Last gear and output shaft of a servo, in one. Heights run up the axis from the lower bearing's underside, mm.

- Driven 30:17 by a 17-tooth pinion, module 0.5, shift +0.5, 11.75 away toward -x, z=1.4 to 4.7. A 16.2 wheel on that axis turns at z=4.7 to 7.6.
- Bearings 6x10x2.5. Lower, z=0: inner ring on a fixed post. Upper, z=7.9: outer ring in the case, which must lift off.
- Potentiometer blade, 1.64 thick, 2.5 wide, z=2.5 to 4.7, without play. Its width lies along y at mid-travel, when the stop lug points along +x.
- Stop rib outside radius 5.3, z=4.8 to 8.1; its faces lie 1.2 off centre at ±95° from +x.
- Sealing ring, 0.5 cord in a 6.8 bore, z=10.5 to 11.1.
- Horn: 25-tooth 5.9 spline, shaft end z=15.7, M3 screw.

Users jam the horn, so size it for 2.21 N m. 4,000 a year.

A jammed horn loads teeth and spline, and a run into the stop loads teeth and lug, so they are one piece of case-hardened 16MnCr5. It is turned from both ends, milled, hobbed and splined, then ground where bearings and ring sit.

The hub is 12.6 mm across and the stop lug reaches 6.5 mm, both inside the gear's 13.25 mm root circle, so the hob runs clear. The hub holds the lower bearing's outer ring in a 9.99 mm seat. The collar above the gear is 6.8 mm, which clears the neighbouring wheel by 0.25 mm.

The 5.99 mm journal slides in the upper bearing. Its end tapers at 20 degrees to ease the sealing ring on. Below the spline a 5.1 mm neck gives the broach its run-out. With the M3 thread inside, that neck is the weakest section in torsion: 2,210 × 2.55 / 58.5 = 96 MPa.

The lug is 2.4 mm wide, so its flanks meet the rib flat. The blade's slot is 1.6 mm wide and grips it by 0.04 mm.

CAD program (FreeCAD, mm):

```python
"""Output gear."""

import math

import FreeCAD as App
import Part
from FreeCAD import Vector


class Gear:
    def __init__(self, module, teeth, shift, tip_d):
        self.module, self.teeth, self.shift, self.tip_d = module, teeth, shift, tip_d


Z_BOSS = 27.4
SPLINE_TEETH, SPLINE_D, SPLINE_ROOT_D, SPLINE_LAND = 25, 5.9, 5.2, 0.1
Z_SPLINE, Z_TIP, SPLINE_CHAMFER, NECK_D = 27.8, 31.5, 0.4, 5.1
HORN_SCREW, HORN_THREAD_L, HORN_DRILL_L = 3, 5, 6.5
COARSE_PITCH = {1.6: 0.35, 2: 0.4, 3: 0.5}
LEAD_IN, EDGE = 0.3, 0.1
COARSE = 0.5
PRESSURE_ANGLE, BACKLASH = 20, 0.015  # the backlash comes off each gear of a mesh, and leaves room for the quench
OUTPUT_WHEEL = Gear(COARSE, 30, -0.5, 15.4)
END_FLOAT = 0.1
Z_OUTPUT_WHEEL = (17.3, 20.3)
BEARING_BORE, BEARING_D, BEARING_W = 6, 10, 2.5
JOURNAL_D, SEAT_D = BEARING_BORE - 0.01, BEARING_D - 0.01  # g6 and N7
ABUTMENT_D = 6.8
RELIEF_D = 8.4
RELIEF_H = 0.2
Z_LOWER_BEARING = 15.8
Z_UPPER_BEARING = 23.7
Z_COLLAR = Z_UPPER_BEARING - END_FLOAT
HUB_D, UNDERCUT_D, UNDERCUT_W = 12.6, 5.8, 0.4
RING_LEAD_L, RING_LEAD_ANGLE, RING_LEAD_R = 0.5, 20, 0.3
RING_LEAD_RISE, Z_RING_LEAD = RING_LEAD_L * math.tan(math.radians(RING_LEAD_ANGLE)), Z_BOSS - RING_LEAD_L
STOP_W, STOP_REACH, STOP_FILLET, Z_STOP = 2.4, 6.5, 1.6, 23.3
SLOT_L, SLOT_W, SLOT_DEPTH = 4.5, 1.6, 2.2
UP = Vector(0, 0, 1)


def polar(radius, degrees):
    return Vector(radius * math.cos(math.radians(degrees)), radius * math.sin(math.radians(degrees)), 0)


def height(span):
    return span[1] - span[0]


def levels(origin):
    """Own heights by product height, for a piece whose own origin lies at that height."""
    return lambda z: Vector(0, 0, z - origin)


def outlined(curves):
    """Face inside a closed chain of curves."""
    return Part.Face(Part.Wire([curve.toShape() for curve in curves]))


def around(face, count, start=0):
    """Copies of a face, evenly spaced about the z axis."""
    return Part.makeCompound([face.rotated(Vector(), UP, start + 360 * k / count) for k in range(count)])


def turned(points):
    """Round piece, from the (radius, z) corners of its half section."""
    corners = [Vector(r, 0, z) for r, z in points]
    return Part.Face(Part.makePolygon(corners + corners[:1])).revolve(Vector(), UP, 360)


def stop_outline():
    """The output gear's collar with its lug, which points along +x."""
    collar_r, side = ABUTMENT_D / 2, STOP_W / 2
    center_r, center_y = collar_r + STOP_FILLET, side + STOP_FILLET
    center = Vector(math.sqrt(center_r**2 - center_y**2), center_y, 0)
    on_collar = center * (collar_r / center_r)
    on_lug = Vector(center.x, side, 0)
    middle = center + ((on_collar + on_lug) * 0.5 - center).normalize() * STOP_FILLET
    tip = Vector(math.sqrt(STOP_REACH**2 - side**2), side, 0)

    def opposite(p):
        return Vector(p.x, -p.y, 0)

    return outlined([
        Part.Arc(opposite(tip), Vector(STOP_REACH, 0, 0), tip),
        Part.LineSegment(tip, on_lug),
        Part.Arc(on_lug, middle, on_collar),
        Part.Arc(on_collar, Vector(-collar_r, 0, 0), opposite(on_collar)),
        Part.Arc(opposite(on_collar), opposite(middle), opposite(on_lug)),
        Part.LineSegment(opposite(on_lug), opposite(tip)),
    ])


def tooth_gaps(gear, backlash=BACKLASH):
    """The spaces between involute teeth, with round roots. One tooth points along +x."""
    angle, pitch_r = math.radians(PRESSURE_ANGLE), gear.module * gear.teeth / 2
    base_r, root_r = pitch_r * math.cos(angle), pitch_r - gear.module * (1.25 - gear.shift)
    form_r = math.hypot(base_r, max(0, pitch_r * math.sin(angle) - gear.module * (1 - gear.shift) / math.sin(angle)))
    outer_r = gear.tip_d / 2 + 0.01
    thickness = gear.module * (math.pi / 2 + 2 * gear.shift * math.tan(angle)) - backlash

    def flank(radius, side):
        roll = math.acos(base_r / radius)
        half_tooth = thickness / (2 * pitch_r) + math.tan(angle) - angle - math.tan(roll) + roll
        return polar(radius, side * (180 / gear.teeth - math.degrees(half_tooth)))

    right, left = (
        Part.Arc(*(flank(form_r + share * (outer_r - form_r), side) for share in (0, 0.4, 1)))
        for side in (-1, 1)
    )
    root = Part.Arc(flank(form_r, -1), Vector(root_r, 0, 0), flank(form_r, 1))
    mouth = Part.Arc(flank(outer_r, -1), Vector(outer_r, 0, 0), flank(outer_r, 1))
    return around(outlined([right, mouth, left, root]), gear.teeth, 180 / gear.teeth)


def spline_groove(k):
    """Corners of one vee between two spline teeth."""
    middle, outer_r = 360 * k / SPLINE_TEETH, SPLINE_D / 2 + 0.01
    mouth = 180 / SPLINE_TEETH - math.degrees(SPLINE_LAND / SPLINE_D)
    floor = math.degrees(SPLINE_LAND / SPLINE_ROOT_D)
    return [polar(outer_r, middle - mouth), polar(SPLINE_ROOT_D / 2, middle - floor), polar(SPLINE_ROOT_D / 2, middle + floor), polar(outer_r, middle + mouth)]


def tapped_hole(size, thread_l, drill_l):
    """Blind tapped hole that runs up from z = 0 and ends in the drill's point."""
    core_r = (size - COARSE_PITCH[size]) / 2
    point = core_r / math.tan(math.radians(70))
    return turned([(0, 0), (size / 2, 0), (size / 2, thread_l), (core_r, thread_l), (core_r, drill_l), (0, drill_l + point)])


def output_shaft_profile(stock=0):
    """From the spline's tip down to the gear's rim; stock is left on the journal and its lead-in for grinding."""
    journal_r, tip_r, c = JOURNAL_D / 2 + stock, OUTPUT_WHEEL.tip_d / 2, EDGE
    points = [
        (SPLINE_D / 2 - SPLINE_CHAMFER, Z_TIP), (SPLINE_D / 2, Z_TIP - SPLINE_CHAMFER),
        (SPLINE_D / 2, Z_SPLINE + SPLINE_CHAMFER), (NECK_D / 2, Z_SPLINE), (NECK_D / 2, Z_BOSS),
        (journal_r - RING_LEAD_RISE, Z_BOSS), (journal_r, Z_RING_LEAD),
        (journal_r, Z_COLLAR + UNDERCUT_W), (UNDERCUT_D / 2, Z_COLLAR + UNDERCUT_W), (UNDERCUT_D / 2, Z_COLLAR),
        (ABUTMENT_D / 2, Z_COLLAR), (ABUTMENT_D / 2, Z_OUTPUT_WHEEL[1]), (tip_r - c, Z_OUTPUT_WHEEL[1]), (tip_r, Z_OUTPUT_WHEEL[1] - c),
    ]
    return [(r, z - Z_LOWER_BEARING) for r, z in points]


def output_hub_profile():
    """From the hub's face up to the gear's rim."""
    tip_r, z, c = OUTPUT_WHEEL.tip_d / 2, Z_OUTPUT_WHEEL[0] - Z_LOWER_BEARING, EDGE
    return [(HUB_D / 2 - LEAD_IN, 0), (HUB_D / 2, LEAD_IN), (HUB_D / 2, z), (tip_r - c, z), (tip_r, z + c)]


def output_pocket_profile(stock=0):
    """Seat of the lower bearing, from its mouth to the relief over the inner ring."""
    seat_r = SEAT_D / 2 - stock
    return [(seat_r + LEAD_IN + stock, 0), (seat_r, LEAD_IN + stock), (seat_r, BEARING_W), (RELIEF_D / 2, BEARING_W), (RELIEF_D / 2, BEARING_W + RELIEF_H)]


level, length = levels(Z_LOWER_BEARING), Z_TIP - Z_LOWER_BEARING
thread = tapped_hole(HORN_SCREW, HORN_THREAD_L, HORN_DRILL_L)
gear = turned([(0, length), *output_shaft_profile(), *output_hub_profile()[::-1], *output_pocket_profile(), (0, BEARING_W + RELIEF_H)])
ring_lead = [
    e for e in gear.Edges
    if isinstance(e.Curve, Part.Circle) and math.isclose(e.Curve.Center.z, Z_RING_LEAD - Z_LOWER_BEARING, abs_tol=1e-6)
]
gear = gear.makeFillet(RING_LEAD_R, ring_lead)
gaps = tooth_gaps(OUTPUT_WHEEL).translated(level(Z_OUTPUT_WHEEL[0]))
gear = gear.cut(gaps.extrude(UP * height(Z_OUTPUT_WHEEL)))
corners = spline_groove(0) + [Vector(SPLINE_D / 2 + SPLINE_LAND, 0, 0)]
groove = Part.Face(Part.makePolygon(corners + corners[:1]))
grooves = around(groove, SPLINE_TEETH).translated(level(Z_SPLINE))
gear = gear.cut(grooves.extrude(UP * (Z_TIP - Z_SPLINE)))
gear = gear.cut(thread.rotated(Vector(), Vector(1, 0, 0), 180).translated(Vector(0, 0, length)))

# Stop lug, and the slot for the potentiometer's blade
stop = stop_outline().translated(level(Z_OUTPUT_WHEEL[1])).extrude(UP * (Z_STOP - Z_OUTPUT_WHEEL[1]))
gear = gear.fuse(stop).removeSplitter()
slot_z, slot_r, slot_y = BEARING_W + RELIEF_H, SLOT_W / 2, (SLOT_L - SLOT_W) / 2
slot = outlined([
    Part.Arc(Vector(slot_r, slot_y, slot_z), Vector(0, SLOT_L / 2, slot_z), Vector(-slot_r, slot_y, slot_z)),
    Part.LineSegment(Vector(-slot_r, slot_y, slot_z), Vector(-slot_r, -slot_y, slot_z)),
    Part.Arc(Vector(-slot_r, -slot_y, slot_z), Vector(0, -SLOT_L / 2, slot_z), Vector(slot_r, -slot_y, slot_z)),
    Part.LineSegment(Vector(slot_r, -slot_y, slot_z), Vector(slot_r, slot_y, slot_z)),
])
gear = gear.cut(slot.extrude(UP * SLOT_DEPTH))
slot_mouth = [
    e for e in gear.Edges
    if abs(e.BoundBox.ZMin - slot_z) < 0.01 and abs(e.BoundBox.ZMax - slot_z) < 0.01 and e.BoundBox.XMax < SLOT_W
]
gear = gear.makeChamfer(LEAD_IN, slot_mouth)

result = gear
Part.show(result)
```
